- Covers and carries a rover's power board on the flat front of its equipment box.
- Datum: a point on that front; x across, y up, z outward. The front is 76 wide and ends 39 above the datum. A cable clamp begins 62.5 below.
- The box has screw holes at x = ±24, y = 0. A nut and its bolt's end stand on the front at (3, -13) and reach z = 9.
- Board: 40 x 60 x 1.6, centred, its back at z = 10.4, with 3.2 holes at (0, -5) and (0, 25).
- Four sockets, 8.2 x 16, at (±15, ±16.5) reach z = 28. Their plugs stand 6 out of them and are pulled by hand from outside.
- Against the board's back a feed socket, 15.5 wide and 8.4 deep, reaches down to y = -38.4. Ten leads also leave downward along the box, spread over 45.
- Splashes and mud.
- 2 needed each year.

The board must come off the box together with its cover, so the case carries it. Two posts reach from the front wall to the board's outer face at z = 12, and screws from behind hold the board on them.

The case is 58 x 66 x 30 with walls of 2.5. That leaves 53 x 61 inside for the 40 x 60 board. Two pillars at x = ±24 take long countersunk screws through to the box. They clear the board's edges by 0.6.

The front lies at z = 30, so the sockets end inside its wall, and openings of 8.8 x 16.6 let the plugs stand out far enough to grip. Below, a notch 46 wide and 11 high lets out the feed socket and the leads. Water can drain there too. The notch's edge clears the feed socket by 0.6. At a height of 10.4 it would lie level with the board's back and touch the socket, and a board that is 0.1 too thin would press the socket on it. Splashes also get in there and through the gaps of 0.3 round the four sockets, and would corrode or short a bare board. The board's designer is therefore asked to have it lacquered, about 0.05 thick and all but its contacts, once it is soldered. The case needs no more room for that.

PETG is printed front down, open side up, so that posts and pillars rise from the bed side without supports.

The model, in FreeCAD:

```python
"""Power case. Its rim lies on the box at z = 0."""

import FreeCAD as App
import Part
from FreeCAD import Vector

PILOT = 2.3
BOARD_T = 1.6
CASE_W = 58
CASE_H = 66
CASE_D = 30
CASE_WALL = 2.5
CASE_SCREWS = (-24, 24)
POWER_DEPTH = 10.4
POWER_HOLES = [(0, -5), (0, 25)]
LINKS = [(x, y) for y in (-16.5, 16.5) for x in (-15, 15)]
XT60 = (8.2, 16, 16)


def block(width, height, depth, x=0, y=0, z=0):
    """A box centred on x and y, from z up."""
    return Part.makeBox(width, height, depth, Vector(x - width / 2, y - height / 2, z))


def countersunk(head, hole, depth):
    """A countersunk hole, from z = 0 down."""
    sink = (head - hole) / 2
    room = Part.makeCylinder(hole / 2, depth, Vector(0, 0, -depth))
    return room.fuse(Part.makeCone(hole / 2, head / 2, sink, Vector(0, 0, -sink)))


inside = CASE_D - CASE_WALL
case = block(CASE_W, CASE_H, CASE_D)
case = case.makeFillet(3, [e for e in case.Edges if abs(e.CenterOfMass.z - CASE_D / 2) < 0.01])
case = case.makeChamfer(1, [e for e in case.Edges if e.CenterOfMass.z > CASE_D - 0.01])
case = case.cut(block(CASE_W - 2 * CASE_WALL, CASE_H - 2 * CASE_WALL, inside))

case = case.fuse([Part.makeCylinder(3.4, inside, Vector(x, 0, 0)) for x in CASE_SCREWS]).removeSplitter()
case = case.cut([countersunk(6, 3.2, CASE_D).translated(Vector(x, 0, CASE_D)) for x in CASE_SCREWS])

seats = [Vector(x, y, POWER_DEPTH + BOARD_T) for x, y in POWER_HOLES]
case = case.fuse([Part.makeCylinder(3.2, inside - POWER_DEPTH - BOARD_T, p) for p in seats]).removeSplitter()
case = case.cut([Part.makeCylinder(PILOT / 2, 10, p) for p in seats])

case = case.cut([block(XT60[0] + 0.6, XT60[1] + 0.6, CASE_WALL, x, y, inside) for x, y in LINKS])
# the leads leave below, and the feed socket has 0.6 of play
case = case.cut(block(46, 2 * CASE_WALL, POWER_DEPTH + 0.6, y=-CASE_H / 2))

result = case.removeSplitter()
Part.show(result)
```
